Four of these carry the ends of the two turning jaws under a gripper's frame, so we need 800 a year. The jaw's axis runs 106 mm below the frame's underside, in a flanged bush 16 mm outside with a body 12 mm long. Two M6 screws come down through the frame, 22 mm either side of that axis and 6 mm in from the frame's end. The jaw's cylinder and hooks together push up to 1 kN sideways on the bush, across the jaw's axis. A stop adds 0.3 kN downward and 0.25 kN along the axis. The air is damp and gritty.

The load comes mostly sideways, so I set a flat plate with its width in that direction: 60 by 130 mm, laser-cut from stainless 304.

Twelve millimetres of thickness match the bush's body and leave 3 mm of metal on each side of the M6 threads, which are tapped into the top edge. The sideways push makes 1 kN × 106 mm = 106 N m at the frame, or about 2.4 kN on a screw pair 44 mm apart. The push along the axis pries on a foot only 12 mm thick and adds 0.25 kN × 106 / 6 / 2 = 2.2 kN to each screw. M6 holds the sum.

The bush's hole is reamed to 16 mm, since a laser-cut hole would be too rough for a press fit. The plate ends 24 mm below the axis. A 30 mm hole sits 60 mm above it; even there, the push along the axis gives only about 20 MPa.

The part in CadQuery (millimetres):

```python
"""Corner plate. The origin lies on the jaw's axis, in the plate's inner face. Y points up to the frame, whose underside is at Y = 106;
Z points along the jaw's axis to the frame's end."""

import cadquery as cq

JAW_DROP = 106
JAW_PIN = 12
CORNER, CORNER_HOLE, CORNER_HOLE_DROP = (60, 130, 12), 30, 46
JAW_BUSH = (JAW_PIN, 16, 24, 2)  # bore, outside, flange, flange's thickness
CORNER_BOLTS = [(-22, 0), (22, 0)]

width, height, thick = CORNER
plate = (
    cq.Workplane("XY", origin=(0, JAW_DROP - height, 0))
    .box(width, height, thick, centered=(True, False, False))
    .edges("|Z and <Y")
    .fillet(5)
)
plate = (
    plate.faces(">Z")
    .workplane(origin=(0, 0, 0))
    .moveTo(0, JAW_DROP - CORNER_HOLE_DROP)
    .hole(CORNER_HOLE)
    .moveTo(0, 0)
    .hole(JAW_BUSH[1])
)
plate = (
    plate.faces(">Y")
    .workplane(origin=(0, JAW_DROP, thick / 2))
    .pushPoints(CORNER_BOLTS)
    .hole(6, 16)
)

result = plate
```
